- Close the underside of a sheet-metal tower round a measuring machine's vertical ram.
- Datum: carriage centre; x right, y rearward, z up, in mm.
- The tower's 1.5 mm aluminium walls have inside faces at x ±143 and y -313.5. The left front corner is folded with a 1.5 inside radius; the right one is square.
- A fixed beam cover starts at y -126. The moving tower must clear it by 4.
- A scanning head, 90 wide and 96 deep, with 3 mm bevels on its upright edges, passes vertically, centred at (0, -200). Keep 4 clear.
- The complete tower front is pushed on from the front with the head in place.
- Two brackets below the ram's bearings offer M4 threads at (±124, -192), reached from underneath. Their undersides lie at z -193.
- Only hand loads. It moves, so mass matters. 200 a year.

The head is already there when the cover goes on, so a closed hole would not work. I make the floor a U, open toward the rear.

The slot is 98 mm wide and reaches forward to y -252, leaving 4 mm beside and in front of the head. Its inner corners have a 6 mm radius. A strip 61.5 mm deep remains in front, joining the two sides.

The plate is 1.5 mm 5052, the same as the walls, so the edges weld evenly. It is laser cut flat, 286 mm wide, and ends at y -130 to clear the beam cover. One front corner is rounded by 1.5 mm to sit in the wall's fold.

Two 4.5 mm holes fix the tower's lower end to the brackets.

The part in build123d (millimetres):

```python
"""Tower floor."""

from build123d import *

RIGHT, LEFT, REAR, FRONT, UP, DOWN = (Vector(v) for v in ((1, 0, 0), (-1, 0, 0), (0, 1, 0), (0, -1, 0), (0, 0, 1), (0, 0, -1)))
BOTH = (-1, 1)
HANG = (Align.CENTER, Align.CENTER, Align.MAX)
CLEAR = {3: 3.4, 4: 4.5, 5: 5.5, 6: 6.6, 8: 9, 10: 11, 12: 13.5}
SHEET = 1.5  # all covers
RUN_GAP = 4  # between a moving piece and the covers that it passes


def spots(way, *points):
    """Places on a face that looks along way: a hole goes down from each, and a screw's head stands on it."""
    return [Plane(origin=p, z_dir=way).location for p in points]


def raised(places, height):
    return [p * Pos(0, 0, height) for p in places]


def within(frame, places):
    return [frame * p for p in places]


CARRIAGE_L = 286
COVER_Y = (-126, 275)
COVER_Z = (-195, 230)
RAM_Y = -200
FLOOR_Z = COVER_Z[0] + 2
FLOOR_ARM_X = 124
FLOOR_ARMS = [Pos(s * FLOOR_ARM_X, 0) for s in BOTH]
FLOOR_SCREW = spots(DOWN, (0, -192, FLOOR_Z))
TOWER_FRONT = -315
TOWER_X = CARRIAGE_L / 2 + SHEET
HEAD_W = 90
HEAD_D = 96


def drilled(places, d, depth):
    with Locations(*places):
        Cylinder(d / 2, depth, align=HANG, mode=Mode.SUBTRACT)


def outline(points, plane=Plane.XY, radius=0):
    """A sketch with straight sides. A point may give the radius of its corner as a third value."""
    with BuildSketch(plane) as sketch:
        with BuildLine():
            Polyline(*[p[:2] for p in points], close=True)
        make_face()
        for p in points:
            if r := p[2] if len(p) > 2 else radius:
                fillet(sketch.vertices().sort_by_distance((p[0], p[1], 0))[0], r)
    return sketch.sketch


TOWER_FLOOR_SCREWS = [p for arm in FLOOR_ARMS for p in within(arm, raised(FLOOR_SCREW, SHEET))]

x, rear, way, nose = TOWER_X - SHEET, COVER_Y[0] - RUN_GAP, HEAD_W / 2 + 4, RAM_Y - HEAD_D / 2 - 4
with BuildPart() as floor:
    extrude(outline([(-x, TOWER_FRONT + SHEET, SHEET), (x, TOWER_FRONT + SHEET), (x, rear), (way, rear), (way, nose, 6), (-way, nose, 6), (-way, rear), (-x, rear)],
                    Plane.XY.offset(FLOOR_Z)), SHEET, dir=DOWN)
    drilled(TOWER_FLOOR_SCREWS, CLEAR[4], SHEET)

result = floor.part
```
